This is the fixed foot of a floor-mounted robot arm. Datum: floor at z = 0, the arm's upright axis at x = y = 0, sizes in mm.

- Floor: four M16 anchors on a 460 circle at 40, 130, 230 and 320 degrees. Sleeves 25 in diameter and 10 high surround those at 40 and 230.
- Reducer: 260 disc seated at z = 120, with nine M16 threads on a 195 circle, every 40 degrees from 20, screwed from below.
- Cable tube: pressed in on the axis, 72 in diameter. Up to eight cables reach it from a connector box on the face x = -325 (M6 at y = ±129, z = 18 and 150). The box's earth wire ends on the base, under an M6 screw.
- Stop: a dog with a 48 foot slides 39 each way along y at x = -208. The pin that pushes it is 36 thick and sweeps at radius 208 above z = 140. A keeper plate, 86 x 164 and 8 thick, holds the dog's foot down with four M8 screws at x = -228 and -162, y = ±72.
- Reducer oil must drain at the side. It stands in the disc's 104 bore, round the cable tube.
- Peak loads: 8,000 N m tilting, 3,700 N m about the axis.
- 48 a year.

The base must not flex under 8,000 N m, and it needs a hollow for cables and screws. I make it a ductile iron sand casting, open below, so that one core forms the room and the face for the reducer screws can be milled from underneath.

The deck is 28 mm thick between its two machined faces, z = 92 and 120. The skirt is 12 to 15 mm, and the anchors pass through feet 24 mm thick. The worst anchor pulls 8,000 x 0.23 / (2 x 0.23²) = 17 kN, which an M16 stud carries; the floor must be checked for it.

A block at the rear carries the connector box, with a tunnel from there to the middle. Its top is hollowed so that the stop pin can pass. The dog's slot is milled 12 mm deep into a pad, and its ends take the blow. A drilled gallery leads the oil from the deck to a plug in the shoulder, inside a cast rib.

The part in build123d (millimetres):

```python
"""Base."""

import functools
import math
from collections import namedtuple
from build123d import *

STOCK = 3  # left on cast faces that are machined
DRAFT = 0.022  # a little over one degree
LEAD = 0.5  # lead-in chamfer
SLIP = 0.04  # play of a pilot; each is gauged, and set by the tool's offset
PITCH = {3: 0.5, 4: 0.7, 5: 0.8, 6: 1, 8: 1.25, 10: 1.5, 12: 1.75, 16: 2, 24: 3}
CLEARANCE = {3: 3.4, 4: 4.5, 5: 5.5, 6: 6.6, 8: 9, 10: 11, 12: 13.5, 16: 17.5}
COUNTERBORE = {3: 6.5, 4: 8, 5: 9.5, 6: 11, 8: 14, 10: 17.5, 12: 20, 16: 26}
Reducer = namedtuple("Reducer", "ratio rated carrier length body case flange_d flange pcd count screw out_pcd out_angles out_screw bore grams")
REDUCER_1 = Reducer(34, 1960, 260, 100, 280, (10, 90), 347, (35, 55), 316, 16, 12, 195, range(20, 360, 40), 16, 104, 44000)


def polar(radius, angle, about=(0, 0)):
    return about[0] + radius * math.cos(math.radians(angle)), about[1] + radius * math.sin(math.radians(angle))


DECK_Z = 120  # seat of reducer 1
DECK_UNDER = 92
FOOT_ANGLES, FOOT_PCD, FOOT_Z = (40, 130, 230, 320), 460, 24
GUIDE_D, GUIDE_H, GUIDE_ANGLES = 25, 10, FOOT_ANGLES[::2]  # two sleeves round opposite anchors locate the base
DRAIN_X, DRAIN_Z, DRAIN_Y, DRAIN_STEP = -46, 100, 198, 124  # gallery from under reducer 1 to its plug in the base's shoulder
BLOCK_X, BLOCK_Y, BLOCK_Z = -325, 140, 182  # the rear block that carries the connector box
DECK_BOSS_PCD, DECK_BOSS_ANGLES = 372, (15, 65, 90, 115, 145, 215, 245, 270, 295, 345)
CABLE_TUBE_D = 70
CABLE_TUBE_SEAT = 72
ROOM_X, EARTH_AT = -266, (96, 50)  # back of the room behind the box, and the earth screw on it
BOX_SCREWS = [(y, z) for y in (-129, 129) for z in (18, 150)]
PIN_X = 208
DOG_FOOT = 48
DOG_TRAVEL = 39
DOG_PLAY = 0.4
DOG_Z = 116
KEEPER_Z = 128
KEEPER, KEEPER_SCREWS = (-238, -152, -82, 82), [(x, y) for x in (-228, -162) for y in (-72, 72)]
WAYS = {"+X": (1, 0, 0), "-X": (-1, 0, 0), "+Y": (0, 1, 0), "-Y": (0, -1, 0), "+Z": (0, 0, 1), "-Z": (0, 0, -1)}
Holes = namedtuple("Holes", "way spots d depth thread length sink reamed", defaults=(0, 0, None, False))  # way: out of the metal; sink: (diameter, height) above the spot
Seat = namedtuple("Seat", "way at d depth stock hole", defaults=(0, STOCK + 2, 0))  # a round face or bore; stock: above it; hole: what is open already
Flat = namedtuple("Flat", "way at size stock corner", defaults=(STOCK + 2, 10))  # a rectangular face or pocket


def facing(way, at=(0, 0, 0)):
    return Plane(at, x_dir=(0, 1, 0) if "X" in way else (1, 0, 0), z_dir=WAYS[way])


def on(axis, level, points):
    """Points in space from points on a face square to the axis."""
    return [Vector({"X": (level, a, b), "Y": (a, level, b), "Z": (a, b, level)}[axis]) for a, b in points]


def ring(pcd, angles, about=(0, 0)):
    return [polar(pcd / 2, a, about) for a in angles]


def inset(points, by):
    """A polygon with all its sides moved inward."""
    corners = [Vector(p) for p in points]
    turn = math.copysign(1, sum(a.cross(b).Z for a, b in zip(corners, corners[1:] + corners[:1])))
    normals = [Vector(0, 0, turn).cross((b - a).normalized()) for a, b in zip(corners, corners[1:] + corners[:1])]
    return [tuple(p + (m + n) * (by / (1 + m.dot(n))))[:2] for p, m, n in zip(corners, normals[-1:] + normals, normals)]


def rounded(points, radius=0):
    """A closed outline; a corner's own radius may follow its two coordinates."""
    corners, edges = [Vector(p[0], p[1]) for p in points], []
    ends = []
    for k, p in enumerate(corners):
        r = points[k][2] if len(points[k]) > 2 else radius
        a, b = (corners[k - 1] - p).normalized(), (corners[(k + 1) % len(corners)] - p).normalized()
        half = math.radians(a.get_angle(b)) / 2
        ends.append((p + a * (r / math.tan(half)), p + (a + b).normalized() * (r / math.sin(half) - r), p + b * (r / math.tan(half))) if r else (p,))
    for this, following in zip(ends, ends[1:] + ends[:1]):
        edges += [Edge.make_three_point_arc(*this)] if len(this) > 1 else []
        edges.append(Edge.make_line(this[-1], following[0]))
    return Wire(edges)


def box_outline(x0, x1, y0, y1):
    return [(x0, y0), (x1, y0), (x1, y1), (x0, y1)]


def level(axis, at):
    """The plane square to an axis, on which points read (y, z), (x, z) or (x, y)."""
    return {"X": Plane.YZ.offset(at), "Y": Plane.XZ.offset(-at), "Z": Plane.XY.offset(at)}[axis]


def lofted(axis, *sections):
    """A solid through outlines (level, wire) square to an axis."""
    return Solid.make_loft([level(axis, at) * wire for at, wire in sections], ruled=True)


def prism(axis, start, end, wire):
    return Solid.extrude(level(axis, start) * Face(wire), Vector(WAYS["+" + axis]) * (end - start))


def drafted(axis, start, end, points, radius, slope=DRAFT):
    """A rounded polygon that narrows from start to end."""
    by = abs(end - start) * slope
    return lofted(axis, (start, rounded(points, radius)), (end, rounded(inset(points, by), max(radius - by, 1))))


def turned(axis, contour, about=(0, 0)):
    """A solid of revolution from corners (diameter, level) or (diameter, level, radius)."""
    section = Plane.XZ * Face(rounded([(p[0] / 2, *p[1:]) for p in contour]))
    return facing("+" + axis, on(axis, 0, [about])[0]) * Solid.revolve(section, 360, Axis.Z)


def rod(axis, d, start, end, about=(0, 0), end_d=None):
    return turned(axis, [(0, start), (d, start), (end_d or d, end), (0, end)], about)


def tapped(way, spots, size, length, depth=None, pitch=None):
    pitch = pitch or PITCH[size]
    return Holes(way, spots, round(size - pitch + 0.01, 1), depth or length + 3 * pitch, (size, pitch), length)


def cleared(way, spots, size, depth, sunk=0):
    return Holes(way, spots, CLEARANCE[size], depth, sink=(COUNTERBORE[size], sunk) if sunk else None)


def marked(way, *spots):
    """Dots that line up across a joint when its axis is at zero"""
    return Holes(way, [Vector(at) for at in spots], 3, 2.5)


def cutter(cut):
    """What one machined feature takes away, about its own z."""
    if isinstance(cut, Flat):
        return prism("Z", 0, cut.stock, rounded(box_outline(-cut.size[0] / 2, cut.size[0] / 2, -cut.size[1] / 2, cut.size[1] / 2), cut.corner))
    if isinstance(cut, Seat):
        mouth = [(cut.d, -cut.depth), (cut.d, -LEAD), (cut.d + 2 * LEAD, 0)] if cut.depth and not cut.stock else [(cut.d, -cut.depth), (cut.d, cut.stock)]
        return turned("Z", [(0, -cut.depth), *mouth, (0, cut.stock)])
    wide = cut.thread[0] if cut.thread else cut.d
    shank = [(cut.d, -cut.depth), (cut.d, -cut.length), (wide, -cut.length)] if cut.thread and cut.length < cut.depth else [(wide, -cut.depth)]
    head = [(wide, 0), (cut.sink[0], 0), cut.sink] if cut.sink else [(wide, 1)]
    return turned("Z", [(0, -cut.depth), *shank, *head, (0, head[-1][1])])


def machined(cuts):
    """The solids that a table of faces, seats and holes takes away."""
    return [facing(cut.way, at) * cutter(cut) for cut in cuts.values() for at in (cut.spots if isinstance(cut, Holes) else [cut.at])]


@functools.cache
def base_outside():
    foot = lambda reach, half: rounded(box_outline(150, reach, -half, half), 8)
    block = lambda x, y: rounded([(BLOCK_X, -y, 0), (x, -y), (x, y), (BLOCK_X, y, 0)], 10)
    with BuildPart() as base:
        add(turned("Z", [(0, -STOCK), (472, -STOCK), (460, 92, 10), (420, 112, 10), (296, 117), (286, DECK_Z + 4), (0, DECK_Z + 4)]))
        add(lofted("Z", (-STOCK, block(-140, BLOCK_Y)), (100, block(-143, BLOCK_Y - 2.5))))
        ears = lofted("Z", (90, block(-222, BLOCK_Y - 2.3)), (BLOCK_Z - 22, block(-234, BLOCK_Y - 4)), (BLOCK_Z, block(-242, BLOCK_Y - 24)))
        add(ears - rod("Z", 490, 80, BLOCK_Z + 1, end_d=520))  # the saddle lets the stop pin pass
        for angle in FOOT_ANGLES:
            add(Rot(0, 0, angle) * lofted("Z", (-STOCK, foot(262, 52)), (FOOT_Z + 4, foot(260, 51)), (111, foot(222, 47))))
            add(Rot(0, 0, angle) * drafted("Z", 125, FOOT_Z + 2, box_outline(196, 300, -39, 39), 10, 0.04), mode=Mode.SUBTRACT)
        for x, y in ring(DECK_BOSS_PCD, DECK_BOSS_ANGLES):
            add(rod("Z", 30, 105, DECK_Z, (x, y), 26))
        add(drafted("Z", 95, KEEPER_Z + STOCK, inset(box_outline(ROOM_X + 8, *KEEPER[1:]), -2), 12))  # pad of the stop dog
    return base.part


@functools.cache
def base_room():
    with BuildPart() as room:
        add(turned("Z", [(0, -30), (444, -30), (436, 84, 8), (404, 100, 8), (270, 102, 6), (250, DECK_UNDER - STOCK), (0, DECK_UNDER - STOCK)]))
        for angle in FOOT_ANGLES:
            add(Rot(0, 0, angle) * drafted("Z", 110, -31, box_outline(182, 300, -53, 53), 16), mode=Mode.SUBTRACT)
        add(lofted("Y", *((y, rounded(box_outline(DRAIN_X - 17, DRAIN_X + 17, z, 120), 8)) for y, z in ((100, DECK_UNDER - STOCK), (230, 80)))), mode=Mode.SUBTRACT)  # rib round the gallery
        add(rod("Z", CABLE_TUBE_D - 2 * STOCK, 80, DECK_Z + 25))
        add(prism("X", -270, -150, rounded(box_outline(-80, 80, 12, 86), 14)))  # tunnel for the harness
        add(prism("X", BLOCK_X - 5, ROOM_X, rounded(box_outline(-112, 112, 12, 160), 14)))
    return room.part


BASE_CUTS = {
    "floor face": Seat("-Z", (0, 0, 0), 560, hole=340),
    "rear foot": Flat("-Z", (-270, 0, 0), (150, 2 * BLOCK_Y + 24)),
    "face for the reducer screws": Seat("-Z", (0, 0, DECK_UNDER), 236, hole=60),
    "cable tube seat": Seat("-Z", (0, 0, DECK_UNDER), CABLE_TUBE_SEAT, DECK_Z - DECK_UNDER + 1, 0, 60),
    "reducer screws": cleared("-Z", on("Z", DECK_UNDER, ring(REDUCER_1.out_pcd, REDUCER_1.out_angles)), REDUCER_1.out_screw, 34),
    "reducer seat": Seat("+Z", (0, 0, DECK_Z + 4), REDUCER_1.carrier + SLIP, 4, 0, 68),
    "floor bolts": Holes("+Z", on("Z", FOOT_Z, ring(FOOT_PCD, FOOT_ANGLES)), 18.5, FOOT_Z + 1, sink=(40, 4)),
    "deck holes": Holes("+Z", on("Z", DECK_Z, ring(DECK_BOSS_PCD, DECK_BOSS_ANGLES[::2])), 6.6, 24),
    "box screws": tapped("-X", on("X", BLOCK_X, BOX_SCREWS), 6, 14),
    "earth screw": tapped("-X", on("X", ROOM_X, [EARTH_AT]), 6, 12),
    **{f"guide sleeve seat {k + 1}": Seat("-Z", at, GUIDE_D + SLIP, GUIDE_H + 1, 0, 18) for k, at in enumerate(on("Z", 0, ring(FOOT_PCD, GUIDE_ANGLES)))},
    "keeper face": Flat("+Z", ((KEEPER[0] + KEEPER[1]) / 2, 0, KEEPER_Z), (KEEPER[1] - KEEPER[0] + 5, KEEPER[3] - KEEPER[2] + 5), corner=12),
    "slot of the stop dog": Flat("+Z", (-PIN_X, 0, DOG_Z), (DOG_FOOT + DOG_PLAY, DOG_FOOT + 2 * DOG_TRAVEL), KEEPER_Z - DOG_Z, DOG_FOOT / 2),
    "keeper screws": tapped("+Z", on("Z", KEEPER_Z, KEEPER_SCREWS), 8, 14),
    "drain mouth": Holes("+Y", [Vector(DRAIN_X, DRAIN_Y + 28, DRAIN_Z)], 22, 28),
    "drain plug": tapped("+Y", [Vector(DRAIN_X, DRAIN_Y, DRAIN_Z)], 16, 13, DRAIN_Y - DRAIN_STEP, 1.5),
    "drain gallery": Holes("+Y", [Vector(DRAIN_X, DRAIN_STEP, DRAIN_Z)], 10, DRAIN_STEP),
    "drain hole": Holes("+Z", [Vector(DRAIN_X, 8, DECK_Z)], 8, DECK_Z - DRAIN_Z),
    "zero mark": marked("+Z", (PIN_X - 8, 0, 113)),  # under the stop pin
}

with BuildPart() as base:
    add(base_outside())
    add(base_room(), mode=Mode.SUBTRACT)
    add(machined(BASE_CUTS), mode=Mode.SUBTRACT)
    for hole in (BASE_CUTS["drain mouth"], BASE_CUTS["drain plug"]):  # the drills' points
        end = hole.spots[0].Y - hole.depth
        add(turned("Y", [(0, end), (hole.d, end), (0, end - 0.3 * hole.d)], (DRAIN_X, DRAIN_Z)), mode=Mode.SUBTRACT)

result = base.part
```
